Carries the yaw motor of a drone's camera unit on four damper balls. Datum: the yaw axis, −y toward the nose.
- Damper balls at (±38, ±22) mm, 14 mm across, with 8 mm necks that grip 1.5 mm.
- The motor hangs below: 36 mm across, four M2 threads on a 24 mm circle at 45°. Its 12 mm magnet stands up through the plate, and its wires come up 11.5 mm toward the nose.
- An arm that turns with the motor has a finger 10 mm wide, between radius 19 and 23 mm, pointing to the tail at rest. It must be stopped beyond 150° either way, before the wires wind up.
- Everything is taken out through a 94 × 62 mm opening.
- 70 N hangs from it in a hard landing.

The load goes from the middle to four points, so the plate is a 36 mm disc with four arms, and the space between them is left out. I cut it from 1.5 mm 6061, the thickness the ball necks grip.

The arms are 15 mm wide and keep 3.5 mm of metal around the 8 mm holes. In a hard landing each carries 17.5 N over the 26 mm from the motor's edge to the ball: 455 N mm, or 81 MPa, against about 275 MPa for the alloy. Their tips stay 1.5 mm inside the opening.

A short fifth arm toward the nose has a 3.4 mm hole at 21.5 mm radius for an M3 stop screw. The finger meets the screw's 5.5 mm head at 159° either way, just past the travel.

In the middle, a 15 mm hole clears the magnet and runs into a 6 mm slot for the wires. Inside corners between the arms are rounded to 2 mm.

CAD program (CadQuery, mm):

```python
"""Gimbal plate."""

from math import atan2, cos, degrees, hypot, radians, sin
import cadquery as cq

CLEAR = {2: 2.4, 2.5: 2.9, 3: 3.4}  # clearance holes
PLATE_T = 1.5
DAMPER_D = 14
DAMPER_NECK = 8
DRIVE_D = 36
DRIVE_PCD = 24
PHASE_AT, PHASE_SLOT, FLOOR_HOLE = 11.5, 6, 15
GIMBAL_DAMPER = (38, 22)
YAW_STOP_R = 21.5


def mirrored(x, y):
    """A point in all four quarters."""
    return list(dict.fromkeys((sx * x, sy * y) for sx in (1, -1) for sy in (1, -1)))


def polar(radius, angle):
    return radius * cos(radians(angle)), radius * sin(radians(angle))


DRIVE_SCREWS = [polar(DRIVE_PCD / 2, a) for a in range(45, 360, 90)]


def drive_floor():
    """The holes in what a drive is screwed to: for its shaft, its phase plug and its screws."""
    shaft = cq.Workplane("XY").circle(FLOOR_HOLE / 2).extrude(PLATE_T)
    phase = (
        cq.Workplane("XY")
        .center(-PHASE_AT / 2, 0)
        .slot2D(PHASE_AT + PHASE_SLOT, PHASE_SLOT)
        .extrude(PLATE_T)
    )
    screws = cq.Workplane("XY").pushPoints(DRIVE_SCREWS).circle(CLEAR[2] / 2).extrude(PLATE_T)
    return shaft.union(phase).union(screws)


plate = cq.Workplane("XY").circle(DRIVE_D / 2).extrude(PLATE_T)
for s in (1, -1):
    arm = (
        cq.Workplane("XY")
        .slot2D(
            2 * hypot(*GIMBAL_DAMPER) + DAMPER_D + 1,
            DAMPER_D + 1,
            degrees(atan2(s * GIMBAL_DAMPER[1], GIMBAL_DAMPER[0])),
        )
        .extrude(PLATE_T)
    )
    plate = plate.union(arm)
yaw_stop = (
    cq.Workplane("XY")
    .center(0, -YAW_STOP_R / 2)
    .slot2D(YAW_STOP_R + 9, 9, 90)
    .extrude(PLATE_T)
)
plate = (
    plate.union(yaw_stop)
    .edges("|Z")
    .filter(lambda e: hypot(e.Center().x, e.Center().y) < YAW_STOP_R)
    .fillet(2)
)
plate = (
    plate.cut(drive_floor().rotate((0, 0, 0), (0, 0, 1), 90))
    .pushPoints([(0, -YAW_STOP_R)])
    .circle(CLEAR[3] / 2)
    .cutThruAll()
    .pushPoints(mirrored(*GIMBAL_DAMPER))
    .circle(DAMPER_NECK / 2)
    .cutThruAll()
)

result = plate
```
